A vacuum gripper hangs below a robot's wrist on this part, which spans 341.5 mm from the underside of a mounting flange (the datum) down to a 6061 aluminium bridge plate. The flange has a sleeve 35.8 mm outside and 60 mm long pointing down, with a 6 × 40 mm cross pin 40 mm below the datum, at 45° to the bridge's sides. Gripper and carton weigh 20 kg, and when the wrist accelerates at its limit they push sideways with 280 N, 590 mm below the datum, in both directions and several times a minute. Mass here counts against the payload; 120 a year.

The load reverses every cycle and every gram is lost to the carton, so a round tube suits: equally stiff in all directions, and light. I take stock 6061-T6 tube, 41.275 × 3.2 mm, about 0.32 kg, faced to length.

The upper end is bored to 36 mm for 61 mm, leaving 0.1 mm of adhesive round the sleeve. The moment is largest here, 280 × 0.59 = 165 N m. The bored wall sees 165 / 2.9 cm³ = 57 MPa, before the pin hole's local rise. Bonding avoids a weld at this place.

A reamed hole through both walls takes the cross pin, which sets the twist and backs up the bond. The 40 mm pin ends just under the surface.

The lower end is bonded and pinned too. With its full wall welded to the bridge it would see about 70 N m, or 20 MPa, which the softened metal beside a weld can stand at rest. By handbook values its life under the reversing load is too short: the stress swings by 40 MPa, and a fillet weld in aluminium is good for about 25 MPa over two million swings. 2 million × (25 / 40)³ leaves half a million, some 2,000 hours at four a minute, and then gripper and carton would fall.

So this end is also bored to 36 mm for 61 mm, over a 35.8 × 60 mm sleeve, with a second 6 × 40 mm cross pin 40 mm above the tube's end, parallel to the first. Where the bore ends, the moment is 280 × 0.32 = 90 N m, and the bored wall sees 90 / 2.9 cm³ = 31 MPa, before the pin hole's local rise. The sleeve's 10 mm flange is screwed to the bridge and takes up the last of the 341.5 mm, so the tube is 331.5 mm long. That costs about 0.2 kg of payload. This joint's life under the reversing load has to be tested.

Of the bridge's designer I ask for that sleeve, in 6061-T6 with a 24 mm bore and a 75 mm round flange, and for four countersunk holes in the bridge. They take M6 × 16 screws from below into the flange, on a 60 mm circle at 45° to the bridge's sides: there they clear its windows, and the heads lie flush above the gripper's bars.

The model, in OpenSCAD:

```openscad
// Stem, drawn upside down: its upper end, at the flange's underside, lies on z = 0, and z runs down toward the bridge.

$fn = 96;

eps = 0.01;

DOWEL_PRESS = 0.02;

TUBE_PIN_D = 6;
STEM_D = 41.275;
STEM_WALL = 3.2;
BRIDGE_FLANGE = 10;  // of the lower sleeve, between tube and bridge
STEM_L = 341.5 - BRIDGE_FLANGE;
STEM_SEAT = 36;
STEM_SLEEVE = 60;
STEM_CROSS = STEM_SLEEVE * 2 / 3;
LOWER_CROSS = STEM_L - STEM_CROSS;  // as drawn upside down, parallel to the upper pin
SEAT_CHAMFER = 1;


module pin_holes(places, depth) {
    for (z = places)
        translate([0, 0, z])
            rotate([0, 90, 45])
                cylinder(d = TUBE_PIN_D - DOWEL_PRESS, h = depth + 2 * eps, center = true);
}


// A length of stock tube whose ends are bored to seat, as deep as depths says.
module tube_section(diameter, wall, length, seat, depths) {
    bore = diameter / 2 - wall;
    r = seat / 2;
    low = depths[0];
    high = depths[1];
    polygon([
        [bore, low],
        [r, low],
        [r, SEAT_CHAMFER],
        [r + SEAT_CHAMFER, 0],
        [diameter / 2, 0],
        [diameter / 2, length],
        [r + SEAT_CHAMFER, length],
        [r, length - SEAT_CHAMFER],
        [r, length - high],
        [bore, length - high]
    ]);
}


module stem_section() {
    tube_section(STEM_D, STEM_WALL, STEM_L, STEM_SEAT, [STEM_SLEEVE + 1, STEM_SLEEVE + 1]);
}


module stem() {
    difference() {
        rotate_extrude() stem_section();
        pin_holes([STEM_CROSS, LOWER_CROSS], STEM_D);
    }
}

stem();
```
